- Fifteen a year, for an underwater vehicle that is set down on rock and quay.
- Job: stiffen the floor lengthwise along its middle, and take knocks between the vehicle's two feet.
- Datum: the floor's underside is z = 0; x forward, y = 0 the centre line.
- Floor: HDPE, 15 thick and 530 wide, from x = -285 to a front bay whose edge is at x = 186. M6 bolts pass it at x = -240, -65 and 140.
- Ground: z = -45, at the feet.
- Neighbouring screws under the floor stand at y = ±55, on 12 mm washers.
- Load: 550 N from a stone anywhere along it.
- Weight in sea water: as near nothing as possible.

A bar of HDPE does this job: it slides over stone, does not corrode and floats slightly. It is sawn to 471 × 65 × 40 mm, flush with the floor's stern and with the edge of its bay.

Depth gives the stiffness. The bar's own second moment is 65 × 40³/12 = 347,000 mm⁴, against 149,000 for the full width of the floor. At 40 deep it stays 5 mm off the ground, so the vehicle still stands on its feet. At 65 wide it clears the neighbouring washers by 16 mm.

A stone midway between the two front bolts bends it with 550 × 205/4 = 28 N m, or 1.6 MPa.

Three 6.6 mm holes take the bolts. Their counterbores are 13 mm wide and 12 deep. A head on its washer needs 7.6, so 4.4 mm can wear away before steel touches rock.

CAD program (build123d, mm):

```python
"""Keel."""

import math
from collections import namedtuple
from build123d import *

Z = Vector(0, 0, 1)
CLEAR = {2: 2.4, 2.5: 2.9, 3: 3.4, 4: 4.5, 5: 5.5, 6: 6.6}
Drilling = namedtuple("Drilling", "at along d depth core pitch ream blind bore")


def plain(points, along, d, depth, bore=None, blind=False):
    """Drilled holes; bore is a counterbore's (diameter, depth)."""
    return [Drilling(Vector(p), along, d, depth, depth, 0, False, blind, bore) for p in points]


def box(x0, x1, y0, y1, r):
    return [(x0, y0, r), (x1, y0, r), (x1, y1, r), (x0, y1, r)]


STERN = -285
KEEL_W, KEEL_H, KEEL_FRONT, KEEL_BOLTS = 65, 40, 186, (-240, -65, 140)
KEEL_HOLES = plain([(x, 0, -KEEL_H) for x in KEEL_BOLTS], Z, CLEAR[6], KEEL_H, bore=(13, 12))


def outline(corners, plane=Plane.XY):
    """A face from corners, each rounded by its radius."""
    points, runs = [Vector(x, y) for x, y, _ in corners], []
    for k, p in enumerate(points):
        a, b, r = (points[k - 1] - p).normalized(), (points[(k + 1) % len(points)] - p).normalized(), corners[k][2]
        half = math.radians(a.get_angle(b)) / 2
        runs.append((p + a * r / math.tan(half), p + (a + b).normalized() * (r / math.sin(half) - r), p + b * r / math.tan(half)) if r else (p, p, p))
    edges = []
    for k, run in enumerate(runs):
        edges.append(Edge.make_line(runs[k - 1][2], run[0]))
        if corners[k][2]:
            edges.append(Edge.make_three_point_arc(*run))
    return plane * Face(Wire(edges))


def half_section(profile):
    """(radius, z) of a turned profile, with its chamfers."""
    points, out = [Vector(p[0] / 2, p[1]) for p in profile], []
    for k, p in enumerate(points):
        size = profile[k][2] if len(profile[k]) > 2 else 0
        out += [p + (q - p).normalized() * size for q in (points[k - 1], points[(k + 1) % len(points)])] if size else [p]
    return [(p.X, p.Y) for p in out]


def turned(profile):
    return outline([(r, z, 0) for r, z in half_section(profile)], Plane.XZ)


def drill(holes):
    """Cuts holes into the part that is being built; a blind one ends in the drill's point."""
    tools = []
    for h in holes:
        core = h.d - h.pitch
        steps = [(h.bore[0], 0), h.bore, (h.d, h.bore[1])] if h.bore else [(h.d, 0)]
        steps += [(h.d, h.depth)] + [(core, h.depth), (core, h.core)] * (h.core > h.depth)
        tool = Solid.revolve(turned([(0, 0), *steps, (0, h.core + 0.3 * core * h.blind)]), 360, Axis.Z)
        tools.append(Plane(h.at, z_dir=h.along) * tool)
    add(tools, mode=Mode.SUBTRACT)


with BuildPart() as part:
    extrude(outline(box(STERN, KEEL_FRONT, -KEEL_W / 2, KEEL_W / 2, 0)), KEEL_H, dir=-Z)
    drill(KEEL_HOLES)

result = part.part
```
